- Holds at least 83 loose TSSOP-16 chips on a handler's aluminium heater bed, 20 to 160 °C; drains static to it.
- Datum: bed face, centre; x right, y rear; mm.
- Chips: up to 5.4 x 6.6, feet 0.15 below the body, dropped 0.7 off centre, undersides 1.4 up.
- Head: 2 x 4 tips, 3 across, at 63.5 x 57.15. Its holders (14 mm square) and collars (8 mm round) stop 3.8 and 2 above the chip's underside. Empty places must leak air.
- Stainless bushes at (±97, -196): left shank 8.766, right 9.560, both ±0.005 and 3.6 long; heads 11 across, resting 3.8 up. They must stay tight.
- Locating pins: 6.32, in the left bush and at (-97, 196); a cold plate must fit a hot bed.
- Side clamps: 8 wide, along y -196 to x ±104, pressing 3.8 up.
- Rear blocks: 28 wide at x ±132, from y 200.
- Limits: 3.5 kg, 8 high; lifted by fingertips at the front.
- 40 a year.

Aluminium 6061 grows with the bed, and electroless nickel conducts where anodising wouldn't. At 40 a year the plate is milled from stock.

Half the tip pitch each way gives 12 x 8 = 96 nests. A thickness of 7 mm allows two 5 mm high finger recesses under a 2 mm lip. Each pocket steps from a 16.5 mm mouth to a 10.4 mm well for the holder and collar, then funnels at 30° from upright to a nest of 5.6 x 6.8 mm after coating. Slots 0.4 mm deep keep the feet off the floor, and a channel in the seat vents the tip.

The bush seats are 8.731 and 9.525 mm, H7, at least 0.015 mm tight cold. They are masked during coating, as the nickel would narrow them by 0.05 mm. The rear slot is about 9.45 mm long after coating, because a cold plate misses its pin by 392 x 23.6e-6 x 140 = 1.3 mm. Lowered corners take the clamps, and 30 mm notches clear the rear blocks.

The part in CadQuery (millimetres):

```python
"""Soak plate."""

from math import radians, tan
import cadquery as cq

INCH = 25.4
WIDTH, DEPTH, CORNER_R = 422, 16 * INCH, 9.5
THICK = 7  # leaves a floor of 1 mm under the nests
TAB_W, TAB_OUT, TAB_R, TAB_ROOT_R = 216, 12.5, 3, 4.8
REAR = DEPTH / 2
TAB_EDGE = -DEPTH / 2
FRONT = TAB_EDGE + TAB_OUT
NOTCH_X, NOTCH_W, NOTCH_IN, NOTCH_R = 132, 30, 4, 2.4
RELIEF_W, RELIEF_IN, RELIEF_DEEP, RELIEF_R = 50, 16, 5, 9.5  # finger reliefs under the tab
RELIEF_X = 35  # one for each hand; between them the tab's hole bears on the bed
EDGE_BREAK = 0.25  # also cut on the steps and in the finger reliefs, where it isn't drawn
NICKEL = 0.025
HOLE_D, HOLE_X, HOLE_Y = 4.75, 197, 181
TAB_HOLE_D, TAB_SINK_D, TAB_HOLE_Y = 6.5, 9, -194
PIN_D, PIN_X, PIN_Y = INCH / 4, 97, 196  # the bed's 1/4 inch pins are 0.03 under size and 4 to 12 high
KEY_SLOT_W, KEY_SLOT_L = PIN_D + 0.05 + 2 * NICKEL, 9.5  # stops the plate turning about the left bush
PIN_LEAD = 0.75  # chamfer that finds the pin, under the slot
STEP_DEEP, STEP_R, STEP_Y = 3.2, 6.35, -194.5
GROOVE_R, GROOVE_DEEP = 3, 1.2  # a blade gets under the bush's head here
GROOVE_END = -192
LOCATING_SEAT, CLEAR_SEAT = INCH * 11 / 32, INCH * 3 / 8  # each bush fits its own seat only
STEP_Z = THICK - STEP_DEEP
COLUMNS, ROWS, COLUMN_PITCH, ROW_PITCH = 12, 8, 1.25 * INCH, 1.125 * INCH
MOUTH, MOUTH_DEEP = 16.5, 2.3  # room for the pick-up head
WELL, WELL_DEEP = 10.4, 4
POCKET_R = 1.5
CHIP_L, CHIP_SPAN, CHIP_FLASH = 5.1, 6.6, 0.15  # largest TSSOP-16 to JEDEC MO-153 AB; mould flash at each end
CHIP_PLAY = 0.1  # a side
NEST_L = CHIP_L + 2 * (CHIP_FLASH + CHIP_PLAY + NICKEL)
NEST_SPAN = CHIP_SPAN + 2 * (CHIP_PLAY + NICKEL)
NEST_DEEP = 5.6
LEAD_IN_ANGLE, END_WALL = 30, 0.3  # slope from upright, down to the lead tips and to the low end walls
LEAD_IN_SLOPE = tan(radians(LEAD_IN_ANGLE))
SLOT_W, SLOT_DEEP = 1.6, 0.4  # the leads' feet hang over a slot on each side; its outer wall stops their tips
VENT_L = 3.3  # keeps a vacuum tip from sealing on an empty seat
FRAMED_COLUMNS, FRAMED_ROWS = (5, 7), 4
FRAME_W, FRAME_R, FRAME_DEEP = 23, 0.8, 0.35


def pocket_at(column, row):
    """Every second column stands half a pitch to the rear."""
    stagger = 0.25 if column % 2 else -0.25
    return (column - (COLUMNS - 1) / 2) * COLUMN_PITCH, (row - (ROWS - 1) / 2 + stagger) * ROW_PITCH


POCKETS = [pocket_at(column, row) for column in range(COLUMNS) for row in range(ROWS)]
HOLES = [(i * HOLE_X, j * HOLE_Y) for j in (-1, 0, 1) for i in (-1, 0, 1)]
BUSHES = [(-PIN_X, -PIN_Y), (PIN_X, -PIN_Y)]
SEATS = list(zip(BUSHES, (LOCATING_SEAT, CLEAR_SEAT)))
KEY_SLOT = (-PIN_X, PIN_Y)
TAB_HOLE = (0, TAB_HOLE_Y)


def level(z):
    return cq.Workplane("XY", origin=(0, 0, z))


def outline():
    tab_roots = cq.selectors.BoxSelector(
        (-TAB_W / 2 - 1, FRONT - 1, 0), (TAB_W / 2 + 1, FRONT + 1, THICK)
    )
    return (
        cq.Workplane("XY", origin=(0, (FRONT + REAR) / 2, 0))
        .rect(WIDTH, REAR - FRONT)
        .extrude(THICK)
        .edges("|Z")
        .fillet(CORNER_R)
        .union(level(0).rect(TAB_W, DEPTH).extrude(THICK))
        .edges(tab_roots)
        .fillet(TAB_ROOT_R)
        .edges("|Z and <Y")
        .fillet(TAB_R)
    )


def notches():
    return (
        level(0)
        .pushPoints([(-NOTCH_X, REAR), (NOTCH_X, REAR)])
        .rect(NOTCH_W, 2 * NOTCH_IN)
        .extrude(THICK)
        .edges("|Z")
        .fillet(NOTCH_R)
    )


def key_slot():
    return level(0).pushPoints([KEY_SLOT]).slot2D(KEY_SLOT_L, KEY_SLOT_W, 90).extrude(THICK)


def steps():
    return (
        level(STEP_Z)
        .moveTo(PIN_X, FRONT - (TAB_OUT + STEP_R))
        .rect(TAB_W / 2 + 2 * TAB_ROOT_R - PIN_X, TAB_OUT + STEP_R, centered=False)
        .extrude(STEP_DEEP)
        .moveTo(PIN_X, TAB_EDGE)
        .slot2D(2 * (STEP_Y - TAB_EDGE + STEP_R), 2 * STEP_R, 90)
        .extrude(STEP_DEEP)
        .mirror("YZ", union=True)
    )


def finger_reliefs():
    return (
        level(0)
        .pushPoints([(-RELIEF_X, TAB_EDGE), (RELIEF_X, TAB_EDGE)])
        .rect(RELIEF_W, 2 * RELIEF_IN)
        .extrude(RELIEF_DEEP)
        .edges("|Z")
        .fillet(RELIEF_R)
    )


def frames():
    """Centre lines of the two engraved frames."""
    lines = []
    for column in FRAMED_COLUMNS:
        x, y = pocket_at(column, ROWS - (FRAMED_ROWS + 1) / 2)
        frame = level(THICK).moveTo(x, y).rect(FRAME_W, (FRAMED_ROWS - 1) * ROW_PITCH + FRAME_W).val()
        lines.append(frame.fillet2D(FRAME_R, frame.Vertices()))
    return lines


def lead_slots():
    """They run on past the end walls, so that no radius stands in the chip's corners."""
    y = (NEST_SPAN - SLOT_W) / 2
    return level(-NEST_DEEP).pushPoints([(0, -y), (0, y)]).slot2D(NEST_L + SLOT_W, SLOT_W)


def pocket():
    """The room of one pocket, below z = 0."""
    mouth = cq.Sketch().rect(MOUTH, MOUTH).vertices().fillet(POCKET_R)
    well = cq.Sketch().rect(WELL, WELL).vertices().fillet(POCKET_R)
    seat_w = NEST_SPAN - 2 * SLOT_W
    high = NEST_DEEP - END_WALL - WELL_DEEP
    spread = 2 * high * LEAD_IN_SLOPE
    return (
        level(-EDGE_BREAK)
        .placeSketch(mouth)
        .extrude(EDGE_BREAK, taper=-45)
        .union(level(0).placeSketch(mouth).extrude(-MOUTH_DEEP))
        .union(level(0).placeSketch(well).extrude(-WELL_DEEP))
        .union(level(0).rect(NEST_L, seat_w).extrude(-NEST_DEEP))
        # funnels from the well's floor down to the seat and the slots
        .union(
            level(-WELL_DEEP)
            .rect(NEST_L + spread, seat_w + spread)
            .extrude(-high, taper=LEAD_IN_ANGLE)
        )
        .union(lead_slots().extrude(NEST_DEEP - WELL_DEEP, taper=-LEAD_IN_ANGLE))
        .union(
            lead_slots()
            .moveTo((SLOT_W - VENT_L) / 2, 0)
            .slot2D(VENT_L, SLOT_W)
            .extrude(-SLOT_DEEP)
        )
    )


def groove(x):
    """Round-bottomed groove from behind a bush out through the tab's edge."""
    return (
        cq.Workplane("XZ", origin=(x, GROOVE_END, STEP_Z - GROOVE_DEEP + GROOVE_R))
        .circle(GROOVE_R)
        .extrude(TAB_OUT)
        .moveTo(0, 0)
        .sphere(GROOVE_R)
    )


top = level(THICK)
plate = (
    outline()
    .cut(notches())
    .cut(key_slot())
    .cut(steps())
    .cut(finger_reliefs())
    .copyWorkplane(top)
    .pushPoints(HOLES)
    .hole(HOLE_D)
)
for place, d in SEATS:
    plate = (
        plate.copyWorkplane(level(STEP_Z))
        .pushPoints([place])
        .cskHole(d, d + 2 * EDGE_BREAK, 90)
    )

slot_mouth = cq.selectors.BoxSelector(
    (KEY_SLOT[0] - KEY_SLOT_L / 2, KEY_SLOT[1] - KEY_SLOT_L / 2, -1),
    (KEY_SLOT[0] + KEY_SLOT_L / 2, KEY_SLOT[1] + KEY_SLOT_L / 2, 1),
)
plate = (
    plate.edges(cq.selectors.StringSyntaxSelector("<Z or >Z") - slot_mouth)
    .chamfer(EDGE_BREAK)
    .edges(slot_mouth)
    .chamfer(PIN_LEAD)
)

plate = plate.copyWorkplane(top).pushPoints([TAB_HOLE]).cskHole(TAB_HOLE_D, TAB_SINK_D, 90)
for x, _ in BUSHES:
    plate = plate.cut(groove(x))

for frame in frames():
    start = cq.Plane(frame.positionAt(0), (0, 0, 1), frame.tangentAt(0))
    plate = plate.cut(
        cq.Workplane(start).polygon(4, 2 * FRAME_DEEP).sweep(frame, transition="transformed")
    )

room = pocket().val()
plate = plate.cut(
    level(THICK).pushPoints(POCKETS).eachpoint(lambda loc: room.moved(loc), True)
)

result = plate
```
